In a plasma cleaner, this part joins a solenoid valve to a pressure-switch tee and sets how much air the torch gets.

- Inlet: the valve's G1/4 female port, 10 mm deep, its axis 14 mm above the cabinet floor.
- Outlet: the tee's G1/8 male stud, 6.5 mm long, on the same axis.
- Supply: dry, filtered air at 2 to 3.5 bar gauge. Hose and torch hold 0.75 to 1.45 bar behind the part.
- Flow: at most 60 l/min of free air at 3.5 bar, and at least 30 l/min at 2 bar, or the low-air switch stops the machine.
- The flow must follow the supply pressure without any adjustment.
- It is tightened with a hand spanner, with sealant on the threads.
- Room temperature -10 to 50 °C; 500 a year.

A fixed hole that runs close to choked lets the supply pressure set the flow. At 1.2 mm its area is 1.13 mm². It passes 11.8 × 0.83 × 1.13 × 4.5 bar absolute = 50 l/min at the top setting and 33 at the bottom. A 1.4 mm hole would pass 68, and a 1.0 mm hole only 23 at 2 bar.

The nipple is turned at both ends from 17 mm hexagon brass, so the spanner flats come with the bar. C360 cuts freely, which suits a small drill.

A 5 mm bore from the inlet and an 8.8 mm bore from the outlet leave only about 2 mm for the 1.2 mm drill to pass, out of 21 mm overall.

The G1/4 stud is 9 mm long and stops 1 mm short of the port's floor. The G1/8 socket is 7.5 mm deep, 1 mm more than the tee's stud. Both joints can therefore be tightened without bottoming.

The part in FreeCAD (millimetres):

```python
"""Metering nipple. G1/4 to G1/8, ISO 228.

Drawn upright: the air flows up the z axis, which lies level in the cabinet, and the shoulder on the valve is at z = 0.
"""

import math
import FreeCAD as App
import Part
from FreeCAD import Vector

SIDES = (1, -1)
G18 = 9.73
G14 = 13.16
ORIFICE_D = 1.2  # meters 33 to 50 l/min at 2 to 3.5 bar; hose and torch then hold 0.75 to 1.45 bar behind it
NIPPLE_FLATS, NIPPLE_L, NIPPLE_STUD, NIPPLE_RELIEF, NIPPLE_SOCKET = 17, 12, 9, 2.5, 7.5
NIPPLE_INLET, NIPPLE_OUTLET = (5, -4.5), (8.8, 1)  # drill, and the height where its full diameter ends


def rod(d, z0, z1):
    """A round boss or hole along z."""
    return Part.makeCylinder(d / 2, abs(z1 - z0), Vector(0, 0, min(z0, z1)))


def flats(across, z):
    r = across / 2 / math.cos(math.radians(30))
    corners = [Vector(r * math.cos(math.radians(a)), r * math.sin(math.radians(a)), z) for a in range(0, 360, 60)]
    return Part.Face(Part.makePolygon(corners + corners[:1]))


root, cone = G14 - 2, 1 / (2 * math.tan(math.radians(118 / 2)))
nipple = flats(NIPPLE_FLATS, 0).extrude(Vector(0, 0, NIPPLE_L))
nipple = nipple.multiFuse([
    rod(root, -NIPPLE_RELIEF, 0),
    rod(G14, 1 - NIPPLE_STUD, -NIPPLE_RELIEF),
    Part.makeCone(root / 2, G14 / 2, 1, Vector(0, 0, -NIPPLE_STUD)),
]).removeSplitter()
for (d, floor), mouth, s in zip((NIPPLE_INLET, NIPPLE_OUTLET), (-NIPPLE_STUD, NIPPLE_L), SIDES):
    tip = Part.makeCone(d / 2, 0, d * cone, Vector(0, 0, floor), Vector(0, 0, s))
    nipple = nipple.cut(rod(d, mouth, floor).fuse(tip))
nipple = nipple.cut(rod(G18, NIPPLE_L - NIPPLE_SOCKET, NIPPLE_L))
nipple = nipple.cut(rod(ORIFICE_D, -NIPPLE_STUD, NIPPLE_L))

result = nipple.removeSplitter()
Part.show(result)
```
